- A pair of these stores spare contact rollers on the front of a belt grinder's column. At least six sizes must stay on the machine.
- Rollers: 18 to 74 mm in diameter, body 112 mm long. At each end follows a neck of 17 mm diameter, 4 mm long. A 22 mm bearing starts 5 mm from the body.
- The two pieces stand upright on the column's front, 117 mm apart between their middles. That face leans back by 11 degrees.
- Room along the slope: from the foot up to 770 mm, where cable glands begin.
- A loose guard plate, 2 mm thick and 207 wide, is parked across the pair near the bottom.
- Load: the largest roller weighs 3.8 kg, so 19 N on each piece. Vibration from grinding must not shake a roller out.
- Each roller is lifted out by hand, without tools.
- Steel grit falls here. Quantity: 800 a year.

Each roller hangs by its two necks, so the rack has to fit the 5 mm between body and bearing. A 3 mm plate leaves 1 mm on either side. It is a flat laser-cut strip of S235, 55 x 707 mm, welded on edge to the column.

Eight open slots cover the six sizes with two to spare. They climb outward at 45 degrees to the strip. With the column's lean that makes 56 degrees above level, so a roller must be lifted to leave.

The lower four slots are 23 mm wide and end on a centre 43 mm from the column, where a 74 mm roller of 37 mm radius has about 5 mm of air. The upper four are 18 mm wide, 1 mm over the neck, and end 36 mm from the column. They hold deeper but don't take the 74 mm roller. A pitch of 89.5 mm leaves 15.5 mm between two of the largest.

A 2.6 mm slit near the foot takes the coated guard plate. The parked plate slopes like the slots and passes 16 mm from the middle of a roller in the lowest one, so that slot takes only rollers up to 30 mm. The 74 mm roller goes into one of the three slots above it.

The model, in CadQuery:

```python
"""Rack. y = 0 is the column's front and -y points away from it; z = 0 is the strip's lower end, 43 mm up the slope from the column's foot."""

from math import cos, hypot, radians
import cadquery as cq

RACK_T = 3
RACK_W = 55
RACK_L = 707
RACK_FIRST, RACK_PITCH, RACK_SLANT, RACK_TOE = 65, 89.5, 45, (17, 20)
RACK_SLOTS = [(23, 12)] * 4 + [(18, 19)] * 4  # width and depth, from the bottom up
GUARD_T = 2
GUARD_SLIT, GUARD_DEPTH = 71, 42  # place along the rack's edge, depth


def slot(a, b, width):
    """A round-ended cutter between two centres (y, z)."""
    length = hypot(b[0] - a[0], b[1] - a[1]) + width
    return (
        cq.Workplane("YZ")
        .center((a[0] + b[0]) / 2, (a[1] + b[1]) / 2)
        .slot2D(length, width, 180 - RACK_SLANT)
        .extrude(RACK_T, both=True)
    )


def make_rack():
    rack = (
        cq.Workplane("YZ")
        .polyline([(0, 0), (0, RACK_L), (-RACK_W, RACK_L), (-RACK_W, RACK_TOE[1]), (RACK_TOE[0] - RACK_W, 0)])
        .close()
        .extrude(RACK_T / 2, both=True)
        .edges("|X").edges("<Y").edges(">Z")
        .fillet(2)
    )
    for k, (width, depth) in enumerate(RACK_SLOTS):
        mouth = RACK_FIRST + k * RACK_PITCH - width * cos(radians(RACK_SLANT))
        rack = rack.cut(slot((depth - RACK_W, mouth - depth), (-RACK_W - width, mouth + width), width))
    guard_slit = (
        cq.Workplane("YZ", origin=(0, -RACK_W, GUARD_SLIT))
        .transformed(rotate=(0, 0, RACK_SLANT))
        .center(0.6 / 2, 0)
        .rect(GUARD_T + 0.6, 2 * GUARD_DEPTH)
        .extrude(RACK_T, both=True)
    )
    return rack.cut(guard_slit)


result = make_rack()
```
